Four of these carry a 100 g toy car, so 800,000 are needed a year. Distances in mm run outward from the car's centre plane.

- Axle stub: 4.6 across with two flats, 3.7 apart at 19.6 and drafted narrower toward the end at 26.8. It has a pilot hole for a 2 x 6 tapping screw with a head 3.8 across and 1.7 high.
- Tyre: soft, 34 outside, from 20 to 29.7. Its bead, 25.9 bore, lies from 20.9 to 29; the lips beside it have a 28 bore.
- The gear cover's bearing boss ends at 19.2.
- Abuse: 67 N outward pull; 0.34 N·m twist against the stub.
- White, unpainted, with the look of a five-spoke sports wheel. The screw head must not stand out.

White ABS gives the colour and a clean face. It is injection moulded, with two jaws that form the tyre's groove.

The groove's seat is 26.6 mm across, so the tyre is stretched by 0.7 mm and grips. Flanges 0.7 mm high hold its bead. The back lies at 20 mm, 0.8 mm clear of the gear cover.

The hub's socket has two flats and seats on the stub's end. A 1.3 mm web lies between stub and screw head. The pull shears it with 67 / (π × 3.8 × 1.3) = 4.3 MPa. The head sits in a pocket 1.9 mm deep, below the face.

The twist is harder. Over 5.8 mm of flats, each half 1.37 mm wide, the edges see 3 × 340 / (2 × 1.37² × 5.8) = 47 MPa. That is near the yield of ABS and has to be tested.

Five petals and five funnels, sunk 0.8 mm, leave five twin spokes in relief over the same 1.3 mm web.

CAD program (build123d, mm):

```python
"""Wheel. The face lies at z = 0 and looks up."""

from build123d import *

DRAFT = 0.6
FIT = 0.1  # play a side between mouldings
HALF_WIDTH = 30
TYRE_X = 20
DISC_D, SEAT_D, RIM_WALL, FLANGE_W = 28, 26.6, 1.2, 0.9
WEB, RELIEF, RELIEF_SLOPE, RELIEF_BLEND = 1.3, 0.8, 15, 0.4
PETALS, PETAL = 5, [(4.6, 1.7), (8.4, 3.5), (11.7, 2.2)]  # along the radius and half width; a funnel lies between two petals
FUNNEL = [(5.1, 0.5), (8.7, 1), (11.4, 3.6)]
HUB_D, HUB_GROOVE_D, SCREW_POCKET_D, SCREW_POCKET = 7.2, 6.8, 4.4, 1.9
WHEEL_SCREW_D = 2
STUB_D = 4.6
STUB_FLATS = 3.7
BASE = (Align.CENTER, Align.CENTER, Align.MIN)


def wheel_pocket(corners, rounding):
    """A sunk field of the wheel's face, with sloping sides and rounded corners."""
    with BuildPart() as pocket:
        with BuildSketch() as plan:
            Polygon(*[(r, -w) for r, w in corners], *reversed(corners), align=None)
            fillet(plan.vertices().group_by(Axis.X)[0], min(rounding, corners[0][1] - 0.05))
            fillet([v for v in plan.vertices() if v.X == corners[1][0]], 2 * rounding + 1)
            fillet([v for v in plan.vertices() if v.X == corners[2][0] and abs(v.Y) == corners[2][1]], rounding)
        extrude(amount=-RELIEF, taper=RELIEF_SLOPE)
    return pocket.part


back, seat = TYRE_X - HALF_WIDTH, -SCREW_POCKET - WEB
with BuildPart() as wheel:
    with BuildSketch(Plane.XZ) as section:
        Polygon((SCREW_POCKET_D / 2, 0), (SCREW_POCKET_D / 2, -SCREW_POCKET), (WHEEL_SCREW_D / 2 + FIT, -SCREW_POCKET), (WHEEL_SCREW_D / 2 + FIT, back + 0.4),
                (HUB_D / 2 - 0.15, back + 0.4), (HUB_D / 2, -RELIEF - WEB), (SEAT_D / 2 - RIM_WALL - 0.15, -RELIEF - WEB), (SEAT_D / 2 - RIM_WALL, back),
                (DISC_D / 2, back), (DISC_D / 2, back + FLANGE_W), (SEAT_D / 2, back + FLANGE_W), (SEAT_D / 2, -FLANGE_W - FIT), (DISC_D / 2, -FLANGE_W - FIT),
                (DISC_D / 2, 0), align=None)
        fillet([v for v in section.vertices() if abs(v.Y) < 0.01], RELIEF_BLEND)
        with Locations((HUB_GROOVE_D / 2, 0.45), (DISC_D / 2 - 1, 0.55)):
            Circle(0.65, mode=Mode.SUBTRACT)
    revolve(axis=Axis.Z)
    # five petals, and between them five twin spokes
    petal, funnel = wheel_pocket(PETAL, 1), wheel_pocket(FUNNEL, 0.45)
    with PolarLocations(0, PETALS):
        add(petal, mode=Mode.SUBTRACT)
    with PolarLocations(0, PETALS, 180 / PETALS):
        add(funnel, mode=Mode.SUBTRACT)
    # socket with two flats for the stub
    with BuildSketch(Plane.XY.offset(back + 0.4)):
        Circle(STUB_D / 2 + 0.05)
        Rectangle(STUB_FLATS + 0.1, STUB_D + 1, mode=Mode.INTERSECT)
    extrude(amount=seat - back - 0.4, taper=DRAFT, mode=Mode.SUBTRACT)
    with Locations((0, 0, back + 0.4)):
        Cone(STUB_D / 2 + 0.35, STUB_FLATS / 2, 0.6, align=BASE, mode=Mode.SUBTRACT)

result = wheel.part
```
